For fine silt, the owner of a pool robot puts a second filter inside the debris basket. Water flows from inside to outside, up to 380 l/min. Clogged, the filter may see 0.05 bar.

Heights are from the basket's underside. The basket's inside measures 217.4 x 121.4 mm at z 10 and 206.5 x 110.5 at its roof, z 166, so each wall leans by 2 degrees; corners are just under 10 mm in radius at z 10. The insert rests on a rim at z 10, which is about 2.4 mm wide along the walls, and the roof keeps it down. The basket's own walls, of 2 mm polypropylene, hold 180 micron cloth in panels of 96 x 132 mm, each over four panes of 41 x 59 mm: two panels on each long side, 49 mm to either side of the middle, and one at each end, all with their middles at z 90. The panes in the roof have 80 micron cloth. The insert goes in from below and must come out by hand when full of silt. It should take little of the basket's volume.

The filter cloth is 80 micron polyester, 0.3 mm thick, in panels of 96 x 132 mm. Chlorinated water. 20,000 a year.

A frame that follows the basket's walls costs the least volume. It is a tapered ring without floor or roof, 2 mm thick, standing 1.5 mm inside the basket's wall so that water can spread behind the cloth while it is clean. Without ribs, and in plain polypropylene, the long walls would give way as it clogs: their bands above, between and below the panes are 37 mm high in all, with 24 mm⁴, and at 1300 N/mm² 0.001 bar already bends them by some 2 mm. At 0.05 bar they would lean on the basket's walls. The panes there face the insert's, so the water still has its way out, but those walls are as thin and as open. The uprights between the panes of both, some 95 mm wide in all with 63 mm⁴, would bend by some 19 mm under 1.03 N/mm, even if floor and roof held them fast 156 mm apart, and the level bands take only a quarter off that. So the frame alone would not stand 0.05 bar, and has glass and ribs to help it.

At its foot a 2 mm high flange reaches to within 0.25 mm of the wall. It centres the insert and lies on the rim, which closes the way round its foot.

Six cloth panels, two on each long side and one at each end, lie flush in the inner face, so silt finds no ledges. Each shows through four panes of 41 x 59 mm with 5 mm bars between. Together they open about 570 cm², and the water passes at only 0.11 m/s.

Polypropylene stands chlorine, and 30 % of glass stiffens it to some 5000 N/mm². It is moulded over the panels, which saves glue; four slides form the panes, and the core leaves at the foot.

The wall ends at z 164.5 and carries a soft lip of TPE, 0.8 mm thick, that leans inward, reaches to z 167 when free and bends against the roof. A hard wall would have to end 0.1 mm under the roof, which can't be held, as a polypropylene moulding of this height varies by some 0.4 mm either way: a tall insert would keep the basket's floor from closing, and a short one would let silt past. The basket varies as much, so the wall's 1.5 mm under the roof may be 0.7 to 2.3 mm, and the lip, 2.5 mm high, still touches. The water inside presses it on. It is moulded onto the finished wall and, being soft, slips off its tool upward. At 0.05 bar the leaning walls lift the insert with some 17 N, but the long ones press on the basket's with some 300 N, and friction holds the foot on its rim.

The insert is pulled out by two loops of 3 mm polyester cord, each knotted through a 4 mm hole in the middle rib of a long wall, at z 27. The wall itself gives no hold: its inner face is smooth between the ribs, its foot lies 8 mm inside the basket's edge, and the flange 0.25 mm from the basket's wall. A loop is 30 mm long, which lets a finger in and ends short of the moving part of the basket's inlet flap. The holes are drilled after moulding, as the core can't form them.

To stand 0.05 bar, the walls have upright ribs on the inside, 2 mm thick at half height, from z 20 to the top edge: 10 mm deep at the middle of each long wall and on the middle bar of each of its panels, and 6 mm deep on the middle bar at each end, where the inlet flap, 190 mm wide, swings between them. They thicken from 1.4 mm at the foot to 2.6 mm at the top, and don't end below the edge, or the core couldn't leave. The cloth is punched along the bars, so that rib and bar are moulded in one; its designer is asked for a row of slots down the middle of these six panels, 2 x 8 mm, one every 10 mm, which leaves each panel in one piece. Foot and top edge then lean on the basket's wall where its floor and roof hold it, and between them a long wall's rib and bar, with 410 mm⁴, bend by some 0.9 mm under 0.25 N/mm. Those at an end, with 127 mm⁴, would bend by some 3 mm under 0.27 N/mm even if nothing helped them, at 31 N/mm², less than half of what the material bears. The ribs take about 21 cm³ of the basket's volume, and being upright they hold no silt.

CAD program (FreeCAD, mm):

```python
"""Fine insert. Nests in the basket, between its floor's rim and its top."""

import math
import FreeCAD as App
import Part
from FreeCAD import Vector

DRAFT = 1.0
RUN = 0.25
BASKET = (222, 126, 168)
BASKET_DRAFT = 2
BASKET_R = 12
BASKET_WALL, FINE_INSET, BASKET_RIM = 2, 3.5, 10
MESH, MESH_X, MESH_Z = (96, 132, 0.3), 49, 90  # a panel, and where the middles of the panels lie
PANE = (41, 59)
BAR = 5
INSERT_TOP, LIP, LIP_TOP = 164.5, 0.8, 167  # the wall's end; the soft lip's thickness, and how high it reaches when free
RIB_FOOT, RIB_T, RIB_DEPTH = 20, (1.4, 2.6), (10, 6)  # thickness at foot and top; depth on the long walls and at the ends
CORD_HOLE, CORD_Z = 4, 27  # for the loops that pull the insert out


def lean(height, draft=DRAFT):
    """How far a drafted face moves in over that height."""
    return abs(height) * math.tan(math.radians(draft))


def outline(width, depth, z, radius):
    """A level, centred rectangle with rounded corners."""
    x, y = width / 2 - radius, depth / 2 - radius
    arcs = []
    for k, (cx, cy) in enumerate(((x, y), (-x, y), (-x, -y), (x, -y))):
        circle = Part.Circle(Vector(cx, cy, z), Vector(0, 0, 1), radius)
        arcs.append(Part.ArcOfCircle(circle, k * math.pi / 2, (k + 1) * math.pi / 2))
    edges = []
    for k, arc in enumerate(arcs):
        edges.append(arc.toShape())
        edges.append(Part.makeLine(arc.EndPoint, arcs[(k + 1) % 4].StartPoint))
    return Part.Wire(edges)


def pad(width, depth, root, tip, radius, draft=DRAFT):
    """An outline raised from root to tip with draft: a wall or a pocket."""
    if not draft:
        return Part.Face(outline(width, depth, root, radius)).extrude(Vector(0, 0, tip - root))
    by = lean(tip - root, draft)
    ends = [outline(width, depth, root, radius),
            outline(width - 2 * by, depth - 2 * by, tip, max(radius - by, 0.3))]
    return Part.makeLoft(ends, True, True)


def basket_body(by, low, high):
    """The basket's tapering shape, moved in by that much."""
    by += lean(low - BASKET_WALL, BASKET_DRAFT)
    return pad(BASKET[0] - 2 * by, BASKET[1] - 2 * by, low, high, BASKET_R - by, BASKET_DRAFT)


def mesh_places(by):
    """Where six mesh panels lie in the inner face of a wall that is so far in; z of each points outward."""
    end, front = (size / 2 - by - BASKET_WALL - lean(MESH_Z - BASKET_WALL, BASKET_DRAFT) for size in BASKET[:2])
    spots = [(turn, x, front) for turn in (0, 180) for x in (-MESH_X, MESH_X)] + [(turn, 0, end) for turn in (90, 270)]
    tilt = App.Rotation(Vector(1, 0, 0), 90 - BASKET_DRAFT)
    return [App.Placement(Vector(0, 0, 0), App.Rotation(Vector(0, 0, 1), turn))
            * App.Placement(Vector(x, -reach, MESH_Z), tilt) for turn, x, reach in spots]


def windows(places, pane=PANE):
    """The panes of a basket's walls, and the room of the mesh that is moulded in behind them."""
    room = pad(MESH[0], MESH[1], -1, MESH[2], radius=2, draft=0)
    opening = pad(pane[0], pane[1], BASKET_WALL + 1, 0, radius=4, draft=5)
    step_x, step_y = (pane[0] + BAR) / 2, (pane[1] + BAR) / 2
    panes = [opening.translated(Vector(x, y, 0)) for x in (-step_x, step_x) for y in (-step_y, step_y)]
    window = room.fuse(panes)
    return [window.transformed(place.toMatrix()) for place in places]


def inner_face(size, z):
    """How far the insert's inner face lies from the middle, at that height."""
    return size / 2 - FINE_INSET - BASKET_WALL - lean(z - BASKET_WALL, BASKET_DRAFT)


def ribs():
    """Upright ribs against the water's pressure; they thicken upward and reach the top, as the core leaves at the foot."""
    long, short = RIB_DEPTH
    spots = [(turn, x, BASKET[1], long) for turn in (0, 180) for x in (-MESH_X, 0, MESH_X)] + [(turn, 0, BASKET[0], short) for turn in (90, 270)]
    solids = []
    for turn, x, size, depth in spots:
        ends = []
        for z, thick in zip((RIB_FOOT, INSERT_TOP), RIB_T):
            face = inner_face(size, z)
            x0, x1 = x - thick / 2, x + thick / 2
            y0, y1 = -face - 1, depth - face  # through the punched cloth into the bar
            ends.append(Part.makePolygon([Vector(x0, y0, z), Vector(x1, y0, z), Vector(x1, y1, z),
                                          Vector(x0, y1, z), Vector(x0, y0, z)]))
        solids.append(Part.makeLoft(ends, True, True).rotated(Vector(0, 0, 0), Vector(0, 0, 1), turn))
    return solids


def lip():
    """Of TPE, moulded onto the top edge; drawn free, it reaches 1 mm past the roof that bends it."""
    bodies = []
    for out in (0.2 + LIP * math.sqrt(2), 0.2):
        half_x, half_y = (inner_face(size, INSERT_TOP) + out for size in BASKET[:2])
        bodies.append(pad(2 * half_x, 2 * half_y, INSERT_TOP, LIP_TOP, BASKET_R - BASKET[0] / 2 + half_x, draft=45))
    outer, inner = bodies
    return outer.cut(inner)


def fine_insert_blank():
    foot, top = BASKET_RIM, INSERT_TOP
    frame = basket_body(FINE_INSET, foot, top).fuse(basket_body(BASKET_WALL + RUN, foot, foot + 2))
    return frame.cut(basket_body(FINE_INSET + BASKET_WALL, foot, top)).removeSplitter()


frame = fine_insert_blank()
frame = frame.cut(windows(mesh_places(FINE_INSET)))
frame = frame.fuse(ribs()).removeSplitter()
hold = inner_face(BASKET[1], CORD_Z) - RIB_DEPTH[0] / 2
for y in (hold, -hold):  # drilled through the middle ribs
    frame = frame.cut(Part.makeCylinder(CORD_HOLE / 2, 10, Vector(-5, y, CORD_Z), Vector(1, 0, 0)))
frame = frame.fuse(lip()).removeSplitter()

result = frame
Part.show(result)
```
